In the tail of a spraying drone, two copper bars share out the battery's current, 51.8 V and up to 480 A, and this part holds, insulates and encloses them until resin is poured over all live metal. Each bar is 14 x 5 x 43 mm with three M6 screws 14 mm apart, whose tightening torque the part must take; the bars lie end to end, 4 mm apart. Eight leads of 6 mm and two of 10 mm arrive from one long side. The 6 mm leads end in lugs 2 mm thick with tubes 6.8 mm across, two back to back under each bar's outer screws; the 10 mm leads' lugs, 2 mm thick with 9 mm tubes, lie under the middle screws. The M6 heads are 3.3 mm high. The part stands on a sheet tray with two M3 nuts 106 mm apart. From the midpoint between these, two screw heads 1.65 mm high stand on the tray 7 mm away from the leads' side, at ±26 mm along the bars. The bay is damp and shakes. 500 are needed a year.

Ten lead holes, two seats and a partition in one insulating piece call for moulding, in flame-retardant PA6-GF30, which stays stiff near warm copper. The tub is 96 x 43 mm and 23 mm high, with walls 2.4 mm thick at the floor and 1 mm inside radii.

Each bar drops in between the long wall and a 1.5 mm rib with 0.3 mm of play a side, so the screws' torque goes into the tub and not into the leads. Two pads hold it 1.5 mm off the floor. A partition between the poles rises to 18.5 mm, above the screw heads at 17.8 mm, and the rim leaves depth for resin over both. The lugs' tubes stand higher than the partition, up to 10.5 + 9 = 19.5 mm; there the poles' tubes lie at least 19 - 6.8 = 12.2 mm apart, and the rim at 23 mm leaves 3.5 mm for resin over them.

The floor is raised on a 2 mm deep hollow that clears the screw heads on the tray. The holes for the 6 mm leads are drilled in the wall at two heights, so that their lugs can be stacked in pairs. No lug passes its hole, so each lead is threaded through bare and its lug is crimped on above the open tub. Two ears take the M3 screws.

CAD program (build123d, mm):

```python
"""Bus tub. z = 0 is the tray's top. The midpoint between the tray's two nuts lies at x = 71, y = 0, and the leads come from the side of smaller x."""

import functools
from build123d import *

DRAFT = 2
TUB_X, TUB_Y, TUB_H, TUB_WALL, TUB_FLOOR, TUB_EAR = (50, 93), 48, 23, 2, 4, (71, 53)  # the bus bars' tub; z from the tray's top
TUB_FOOT, TUB_BLEND, BARRIER_Z = 2.4, 1, 18.5  # the walls' thickness at the floor, their inside radius, and the top of the wall between the poles
BAR_W = 14
BAR_Z = (5.5, 10.5)
BAR_PLAY, BAR_RIB = 0.3, (1.5, 9)  # each bar drops in between the wall and a rib, of this width and top, which take the torque of its screws
BAR_X = TUB_X[1] - TUB_FOOT - BAR_PLAY - BAR_W / 2
BAR_BOLTS = (9.5, 23.5, 37.5)  # each bar's screws, from the partition outward: two 6 mm leads, the battery's 10 mm lead, two 6 mm leads
ARM_LUG = (11, 26, 6.8, 4.8, 9)
BATTERY_LUG = (14, 34, 9, 7, 13)
LEAD_Z = {"Front": 8.5, "Rear": 16.5}
BATTERY_LEAD_Z = 15
DOWN = (Align.CENTER, Align.CENTER, Align.MAX)
CUT = Mode.SUBTRACT


def facing(at, way):
    """A place whose z axis points along way."""
    return Plane(at, z_dir=way).location


def bore(d, depth, *places, tap=False):
    """Holes that go down the z axis of each place. A blind tapped one has its tap drill's run-out below the thread."""
    with Locations(*places):
        Cylinder(d / 2, depth, align=DOWN, mode=CUT)
        if tap:
            Cylinder((d - PITCH[d]) / 2, depth + 3 * PITCH[d], align=DOWN, mode=CUT)


PITCH = {3: 0.5, 4: 0.7, 5: 0.8, 6: 1, 8: 1.25}


def creases(solid, hollow):
    """The sharp edges of a solid that are hollow, or those that stand out."""
    sides = {}
    for face in solid.faces():
        for edge in face.edges():
            sides.setdefault(edge, []).append(face)
    normals = {edge: [face.normal_at(edge @ 0.5) for face in faces] for edge, faces in sides.items() if len(faces) == 2}
    return [edge for edge, (a, b) in normals.items() if a.get_angle(b) > 3 and solid.is_inside(edge @ 0.5 + (a - b).normalized() * 0.3) == hollow]


def tub_plan(inset):
    with BuildSketch() as plan:
        with Locations((sum(TUB_X) / 2, 0)):
            RectangleRounded(TUB_X[1] - TUB_X[0] - 2 * inset, 2 * (TUB_Y - inset), 3.6 - inset)
    return plan.sketch


def tub_room(top):
    """The tub's inside up to that height, before its barrier and the bars' seats."""
    with BuildPart() as room:
        extrude(Pos(0, 0, TUB_FLOOR) * tub_plan(TUB_FOOT), top - TUB_FLOOR, taper=-DRAFT / 2)
    return room.part


@functools.cache
def tub_outside():
    """The tub with the hollow under its floor still filled. A barrier parts the poles, and each bar lies on two pads behind a rib."""
    with BuildPart() as tub:
        extrude(tub_plan(0), TUB_H, taper=DRAFT / 2)
        with BuildSketch():
            with Locations((TUB_EAR[0], 0)):
                SlotCenterToCenter(2 * TUB_EAR[1], 10, rotation=90)
        extrude(amount=TUB_WALL + 0.5, taper=DRAFT / 2)
        add(tub_room(TUB_H + 1), mode=CUT)
        with BuildSketch(Plane.XY.offset(TUB_FLOOR)):
            with Locations((sum(TUB_X) / 2, 0)):
                Rectangle(TUB_X[1] - TUB_X[0] - TUB_FOOT, TUB_FOOT)
        extrude(amount=BARRIER_Z - TUB_FLOOR, taper=DRAFT / 2)
        with BuildSketch(Plane.XY.offset(TUB_FLOOR)):
            with Locations((BAR_X - BAR_W / 2 - BAR_PLAY - BAR_RIB[0] / 2, 0)):
                Rectangle(BAR_RIB[0], 2 * TUB_Y - TUB_FOOT)
        extrude(amount=BAR_RIB[1] - TUB_FLOOR, taper=DRAFT / 2)
        with BuildSketch(Plane.XY.offset(TUB_FLOOR)):
            with Locations([(BAR_X, s * (a + b) / 2) for a, b in zip(BAR_BOLTS, BAR_BOLTS[1:]) for s in (1, -1)]):
                SlotOverall(BAR_W - 5, TUB_WALL)
        extrude(amount=BAR_Z[0] - TUB_FLOOR, taper=DRAFT)
        fillet(creases(tub.part, True), TUB_BLEND)
    return tub.part


@functools.cache
def tub_moulding():
    with BuildPart() as hollow:  # clears the two screw heads on the tray
        extrude(tub_plan(TUB_WALL), TUB_FLOOR - TUB_WALL, taper=DRAFT)
        fillet(hollow.edges().group_by(Axis.Z)[-1], TUB_BLEND)
    with BuildPart() as tub:
        add(tub_outside())
        add(hollow.part, mode=CUT)
        bore(3.4, TUB_WALL + 0.5, *tub_screws())
    return tub.part


def tub_screws():
    return [Pos(TUB_EAR[0], s * TUB_EAR[1], TUB_WALL + 0.5) for s in (1, -1)]


def tub_leads():
    """Where each lead passes the tub's wall, its diameter, and how far in its lug ends."""
    def hole(y, z, d, lug):
        return facing((TUB_X[0], y, z), (-1, 0, 0)), d, BAR_X - lug[1] + lug[0] / 2 - TUB_X[0]

    return [lead for s in (1, -1) for lead in (hole(s * BAR_BOLTS[1], BATTERY_LEAD_Z, 10, BATTERY_LUG),
                                               *[hole(s * y, z, 6, ARM_LUG) for y in BAR_BOLTS[::2] for z in LEAD_Z.values()])]


with BuildPart() as tub:
    add(tub_moulding())
    for at, d, _ in tub_leads():
        bore(d, TUB_WALL + 1, at)

result = tub.part
```
